If the control fails, something has to halt a robot's lower arm at the end of its swing. This part does it.

Distances run outward from the mouth of its socket:
- The socket is in a grey cast iron body, 36.02 mm bore and 60 mm deep. The wall beside it is 18 mm at its thinnest. Its floor has an 11 mm hole for a screw from behind.
- The arm's ears strike between 73 and 96 mm out, 160 mm from the arm's axis. They come from either side.
- A bought urethane ring, 36 × 52 × 30 mm, softens the blow and must cover that zone.
- The drive's peak torque is 2,695 N m, so the push is 16.8 kN.
- In a harder crash this part must bend before the iron breaks.
- Its outer end is visible and serves as the fixed reference for the arm's zero mark.

Foundry air, oily and warm. 400 a year.

This is a cantilever that must be strong, yet give way by bending. A plain turned post of hot-rolled S355J2 can do both; a hard, brittle pin would snap.

The push acts 84.5 mm from the socket's mouth. A 36 mm round has a section modulus of 4,580 mm³, so the stress is 16,800 × 84.5 / 4,580 = 310 MPa. That is a tenth below the least yield of this steel, 345 MPa at this diameter. A heavier crash should bend the post, which is cheap to replace.

A stronger steel would crack the iron first. The post folds at 345 × 36³ / 6 / 84.5 = 32,000 N. If the pressure varies in a straight line down the socket, its mouth then bears 32,000 × (1/60 + 6 × 114.5 / 60²) / 36 = 184 MPa, and the tension beside the bore is about as high. Grey iron tears at about 250 MPa, which it reaches at 43 kN. Quenched and tempered 42CrMo4 yields at 750 MPa and would fold only at 69 kN.

Bars often yield above their least value, so the order caps the yield at 420 MPa, at which the post folds at 39 kN. It also rules out cold-drawn bar, which is stronger. Steel hardens as it bends, so a crash that bends the post far can still bring the push up to 43 kN. Whoever changes a bent post must look for cracks round the socket's mouth.

It is 160 mm long: 60 in the socket and 100 outside, enough for the ring at 69 to 99 mm. The diameter is 35.98 mm, so it slides into the bore with 0.04 mm of play.

An M10 thread in the inner end takes the screw from behind. It ends deep in the socket, far from the bending at the mouth. A 3 mm drilled mark in the outer end is the zero reference. Both ends have 1 mm chamfers.

CAD program (CadQuery, mm):

```python
"""Shoulder stop. z = 0 is its inner end, on the socket's floor; the socket's mouth is at z = 60."""

import math
import cadquery as cq

PITCH = {10: 1.5}
POINT, JIG_POINT = 140, 118  # drill points on the mill and in a jig
MARK_D, MARK_DEPTH = 3, 3  # two drilled marks meet at the zero of each axis, and tell the encoder its turn

STOP_D, STOP_L = 36, 160  # a post of hot-rolled S355J2, no stronger, deep in the cast iron body, so that it bends before the iron breaks
m, length, grip = 10, 60, 45  # grip is what the screw clamps
thread = math.ceil(length - grip + 1.5 * PITCH[m])
drilled = thread + math.ceil(1.6 * PITCH[m])


def turned(profile):
    """Revolves the corners (radius, height) about the z axis."""
    return cq.Workplane("XZ").polyline(profile).close().revolve(360, (0, 0, 0), (0, 1, 0))


STOP_PROFILE = [(0, STOP_L), (STOP_D / 2 - 1, STOP_L), (STOP_D / 2 - 0.01, STOP_L - 1), (STOP_D / 2 - 0.01, 1), (STOP_D / 2 - 1, 0), (0, 0)]

r, core = m / 2, (m - PITCH[m]) / 2
tapped = turned([
    (0, drilled + core / math.tan(math.radians(POINT / 2))),
    (core, drilled),
    (core, thread),
    (r, thread),
    (r, 0),
    (0, 0),
])

# With the point of the jig's drill.
mark = turned([
    (0, STOP_L - MARK_DEPTH - MARK_D / 2 / math.tan(math.radians(JIG_POINT / 2))),
    (MARK_D / 2, STOP_L - MARK_DEPTH),
    (MARK_D / 2, STOP_L + 1),
    (0, STOP_L + 1),
])

result = turned(STOP_PROFILE).cut(tapped).cut(mark)
```
